The housing of a servo motor holds the wound stator, carries its heat outward and joins the two end castings, whose joint faces are 240.2 mm apart. Measured from the front joint face, the stator (168.28 mm across, 203.2 mm long, grooved underneath for a 5 mm clocking pin) starts at 21.2 mm; each casting enters with a 169.98 mm spigot, 7 mm long with an O-ring, a 4 mm dowel at (35, -84.5) and eight M6 screws that reach up to 14.7 mm in, at (±49.5, ±86) and (±86, ±49.5) in front and (±52, ±77.5) and (±77.5, ±52) behind. It must pass 108 N m at up to 125 °C, keep 14 mm clear round the mounting bolts at (±76, ±76), and stay within a 184.9 mm square; 2,000 are needed a year.

The stator needs a grip that survives heat, and a close path for its losses. Aluminium 6063-T6 conducts well, and the outline is the same from end to end, so it is extruded, sawn and bored.

The bore is 168 mm, which makes the stack 0.28 mm tight. Aluminium outgrows steel by about 0.2 mm at 125 °C, so 0.08 mm of grip remains and carries the torque. The housing is heated to 150 °C for fitting. A 0.7 mm step at 21.2 mm stops the stack, and a cross hole near the rear takes the clocking pin.

The body is 183 mm across its flats, with 7.5 mm of wall round the stator at the middle of each flat. Hollow corners of 14 mm radius clear the mounting bolts, and the thick metal beside them holds the M6 threads, which are 17 mm deep. Both mouths are bored to 170 mm and flare to 171.2 mm, so that the O-rings slide in uncut.

The model, in build123d:

```python
"""Housing. z = 0 is the motor's mounting face, 17.8 mm ahead of the front joint face; +z points to the rear and +y up."""

import math
from collections import namedtuple
from build123d import *

BlindHole = namedtuple("BlindHole", "d deep drill drilled")
FLANGE_THICK = 17.8
BODY_HALF = 91.5
BELLY_R = 92.5
RIB_FROM = 40
RIB_TO = 61
VALLEY_AT = 37
RIB_EDGE_R = 5
RIB_FOOT_R = 2
RECESS_R = 14
TIE_SCREW = (49.5, 86)
REAR_TIE_SCREW = (52, 77.5)
DOWEL_AT = (35, -84.5)
HOUSING_END = 258
TIE_THREAD = BlindHole(6, 17, 5, 21)
SHOULDER_BORE = 166.6
SPIGOT_D = 170
SPIGOT_LONG = 7
STATOR_D = 168
STACK_FROM = 39
LOCK_PIN_LONG = 10
LOCK_PIN_HOLE = 4.98
LOCK_PIN_AT = (0, -BODY_HALF, 232)  # on the underside; it clocks the stack on its way in, and the shrink fit carries the torque
DOWEL_HOLE = BlindHole(3.98, 6, 3.8, 7)


def tan(degrees):
    return math.tan(math.radians(degrees))


def four(x, y):
    return [(x, y), (-x, y), (-x, -y), (x, -y)]


def eight(x, y):
    return sorted(four(x, y) + four(y, x), key=lambda p: math.atan2(p[1], p[0]))


TIE_POINTS = eight(*TIE_SCREW)
REAR_TIE_POINTS = eight(*REAR_TIE_SCREW)


def outline(points, plane=Plane.XY):
    """A sketch through corners (x, y) or (x, y, fillet radius)."""
    area = sum(a[0] * b[1] - b[0] * a[1] for a, b in zip(points, points[1:] + points[:1]))
    with BuildSketch(plane, mode=Mode.PRIVATE) as sketch:
        Polygon(*[p[:2] for p in (points if area > 0 else points[::-1])], align=None)
        for p in points:
            if len(p) > 2:
                fillet(sketch.vertices().sort_by_distance((p[0], p[1], 0))[0], p[2])
    return sketch.sketch


def half_section(points):
    """Corners (radius, z) of a piece that is revolved about z."""
    return outline(points, Plane.XZ)


def blind_hole(d, deep, drill, drill_deep):
    """A thread or reamed seat from z = 0 downward, with the drilled hole and its point under it."""
    with BuildPart(mode=Mode.PRIVATE) as hole:
        revolve(half_section([(0, 0), (d / 2, 0), (d / 2, -deep), (drill / 2, -deep), (drill / 2, -drill_deep),
                              (0, -drill_deep - drill / 2 * tan(20))]), Axis.Z)
    return hole.part


def body_section(z):
    """The body's outline: flat top and bottom, hollow corners, and two ribs and a belly on each side."""
    flat = (BODY_HALF, math.sqrt(BELLY_R**2 - BODY_HALF**2))
    valley = (math.sqrt(BELLY_R**2 - VALLEY_AT**2), VALLEY_AT)
    with BuildSketch(Plane.XY.offset(z), mode=Mode.PRIVATE) as section:
        with BuildLine():
            Polyline((0, BODY_HALF), (0, 0), (BODY_HALF, 0), flat)
            RadiusArc(flat, valley, -BELLY_R)
            Polyline(valley, (BODY_HALF, RIB_FROM), (BODY_HALF, RIB_TO), (RIB_TO, RIB_TO), (RIB_TO, BODY_HALF), (0, BODY_HALF))
        make_face()
        for corner, radius in [(valley, RIB_FOOT_R), ((BODY_HALF, RIB_FROM), RIB_FOOT_R), ((BODY_HALF, RIB_TO), RIB_EDGE_R),
                               ((RIB_TO, RIB_TO), RECESS_R), ((RIB_TO, BODY_HALF), RIB_EDGE_R)]:
            fillet(section.vertices().sort_by_distance((*corner, 0))[0], radius)
        mirror(about=Plane.YZ)
        mirror(about=Plane.XZ)
    return section.sketch


def housing_mouth(face, way):
    """The spigot's seat in one end of the housing, with the O-ring's lead-in."""
    return [(SPIGOT_D / 2 + 0.6, face), (SPIGOT_D / 2, face + way * 1.4), (SPIGOT_D / 2, face + way * (SPIGOT_LONG + 0.5))]


def housing_bores():
    """The bore from the front face and from the rear face, each as far as the stator's shoulder."""
    front, rear = housing_mouth(FLANGE_THICK, 1), housing_mouth(HOUSING_END, -1)
    return ([*front, (SHOULDER_BORE / 2, front[-1][1]), (SHOULDER_BORE / 2, STACK_FROM)],
            [*rear, (STATOR_D / 2, rear[-1][1] - 2), (STATOR_D / 2, STACK_FROM)])


front, rear = housing_bores()
with BuildPart() as housing:
    extrude(body_section(FLANGE_THICK), HOUSING_END - FLANGE_THICK)
    revolve(half_section([(0, FLANGE_THICK), *front, *rear[::-1], (0, HOUSING_END)]), Axis.Z, mode=Mode.SUBTRACT)
    with Locations(*[Location((x, y, FLANGE_THICK), (180, 0, 0)) for x, y in TIE_POINTS], *[(x, y, HOUSING_END) for x, y in REAR_TIE_POINTS]):
        add(blind_hole(*TIE_THREAD), mode=Mode.SUBTRACT)
    with Locations(Location((*DOWEL_AT, FLANGE_THICK), (180, 0, 0)), (*DOWEL_AT, HOUSING_END)):
        add(blind_hole(*DOWEL_HOLE), mode=Mode.SUBTRACT)
    with Locations(Location(LOCK_PIN_AT, (90, 0, 0))):
        Hole(LOCK_PIN_HOLE / 2, LOCK_PIN_LONG)

result = housing.part
```
